The tyre gives a small toy robot its grip on hard indoor floors. The robot steers by running its two wheels at different speeds, so the tyre also has to turn on the spot.

From the axle's centre and the tyre's middle plane, z outward, in mm:

- Floor at radius 15.25.
- Rim: 19 across, z −3.6 to 3.6, with a groove 17.2 across from z −2.6 to 1.6.
- Wheel well: wall at z −4.75; radius 16.1 near it, but with a flat roof 15.7 above the axle; both widen outward.
- Load on the floor: 0.4 N; drive torque about 1 mN m.
- It must go on by hand without glue, and stay on when a child pulls it with 90 N.
- 600,000 a year.

To drive, the tyre needs a friction of only 1.0 / 15.25 / 0.4 = 0.16, which a soft plastic gives easily. I mould it in TPE of 60 Shore A. Vulcanised rubber would grip as well, but it cures slowly in the mould, and the load here is tiny.

The outside is 30.5 mm across, as the axle's height demands. The tread is a full half circle over the 7.5 mm width, so only a narrow strip touches the floor and turns with little scrubbing.

Inside, a bead 4.14 mm wide fits the rim's groove. It is moulded at 8.35 mm radius for a groove of 8.6, so it stays stretched by 3% and grips. Passing the rim's edge takes 14%, which hands can do. The bore steps down toward the middle from both sides, so the two mould halves draw freely from a parting round the crown.

Like the groove, the bead lies 0.5 mm inward of the middle plane. Put on the wrong way round, the tyre sits 1 mm further in, with its flank at z −4.75, and rubs on the well's wall. So the outer flank has a sunk dot, 1 mm across and 0.3 mm deep, at 10.7 mm radius. Whoever fits the tyre keeps the dot in sight.

Whether the 0.9 mm deep groove holds the bead against 90 N has to be tested.

CAD program (build123d, mm):

```python
"""Tyre. TPE 60 Shore A; its bead is moulded small and stretches into the rim's groove."""

from build123d import *

WHEEL_R = 15.25
TYRE_W = 7.5
TYRE_GRIP = 0.25
RIM_R = 9.5
RIM_W = 7.2
GROOVE_R = 8.6
FLANGE_IN, FLANGE_OUT = 1.0, 2.0
MARK_R, MARK_D, MARK_DEPTH = 10.7, 1, 0.3  # dot in the outer flank
RIM_END = RIM_W / 2
GROOVE = (-RIM_END + FLANGE_IN, RIM_END - FLANGE_OUT)

half, crown = TYRE_W / 2, WHEEL_R - TYRE_W / 2
with BuildPart() as tyre:
    with BuildSketch(Plane.XZ):
        with BuildLine():
            tread = CenterArc((crown, 0), half, -90, 180)
            Polyline(tread @ 1, (RIM_R + 0.4, half - 0.05), (RIM_R, half - 0.3), (RIM_R, GROOVE[1] + 0.02), (GROOVE_R - TYRE_GRIP, GROOVE[1] - 0.03),
                     (GROOVE_R - TYRE_GRIP, GROOVE[0] + 0.03), (RIM_R, GROOVE[0] - 0.02), (RIM_R, 0.3 - half), (RIM_R + 0.4, 0.05 - half), tread @ 0)
        make_face()
    revolve(axis=Axis.Z)
    # Sunk dot that shows the outer side; the flank lies 0.025 lower here than at the crown's edge
    with Locations((0, MARK_R, half - 0.025)):
        Cylinder(MARK_D / 2, 2 * MARK_DEPTH, mode=Mode.SUBTRACT)

result = tyre.part
```
